- Seals the well over a pump's delivery valve and limits how far the valve's ball lifts.
- Datum: the valve block's top face; depths downward.
- The well is threaded M12 to 16 mm, then continues at 10.2 mm diameter to the ball's seat.
- The seated ball's top is 41.7 mm down. It may lift 2 mm.
- Oil leaves through a 5 mm side drilling centred 42 mm down, which must stay open.
- A copper washer, 12 × 16 × 1.5 mm, seals on the top face.
- Pressure: 31 MPa at most, in hydraulic oil.
- Removed with a screwdriver for cleaning. 2,000 a year.

Plug and ball stop can be one piece, because the ball lies straight below the thread. A 9.6 mm stem, 27.7 mm long, reaches down to 39.7 mm, 2 mm above the seated ball. It ends level with the top of the side drilling, so the oil's way out stays open. The stem is thinner than the thread's core and passes down the 10.2 mm well.

The head is 16 mm across, to cover the copper washer, and 5 mm thick with a 2.5 mm slot. Below it are 13.5 mm to the thread's end, of which 12 mm enter the block. At 31 MPa the oil pushes with about 3.5 kN, which puts roughly 15 MPa of shear on the thread.

With stress that low I choose free-cutting steel 11SMnPb30. It is turned, threaded and parted off the bar, slotted on the mill and zinc plated.

The part in OpenSCAD (millimetres):

```openscad
/*
Check plug, drawn head down: z = 0 is the head's underside, 1.5 mm above the block's top face, and +Z points down the well.

BLOCK_TOP and the z in BALLS are heights above the ram's axis, 46 mm below the block's top face.
*/

$fn = 96;
eps = 0.01;

BLOCK_TOP = 46;
VALVE_M = 12;
VALVE_NECK = 9.6;
BALLS = [8, 6.5, -2];  // delivery: ball, seat, its z
BALL_Z = BALLS[2] + sqrt(pow(BALLS[0], 2) - pow(BALLS[1], 2)) / 2;
BALL_TOP = BALL_Z + BALLS[0] / 2;
COPPER = [12, 16, 1.5];
CAP_HEAD = 5;
CAP_THREAD = 13.5;
CAP_SLOT = [2.5, 2.5];
BALL_LIFT = 2;
CHAMFER = 0.6;

stem = BLOCK_TOP + COPPER[2] - CAP_THREAD - BALL_TOP - BALL_LIFT;

module cap() {
    rotate_extrude()
        polygon([
            [0, -CAP_HEAD],
            [COPPER[1] / 2, -CAP_HEAD],
            [COPPER[1] / 2, 0],
            [VALVE_M / 2, 0],
            [VALVE_M / 2, CAP_THREAD - CHAMFER],
            [VALVE_M / 2 - CHAMFER, CAP_THREAD],
            [VALVE_NECK / 2, CAP_THREAD],
            [VALVE_NECK / 2, CAP_THREAD + stem],
            [0, CAP_THREAD + stem]
        ]);
}

module slot() {
    translate([-CAP_SLOT[0] / 2, -COPPER[1], -CAP_HEAD - eps])
        cube([CAP_SLOT[0], 2 * COPPER[1], CAP_SLOT[1] + eps]);
}

difference() {
    cap();
    slot();
}
```
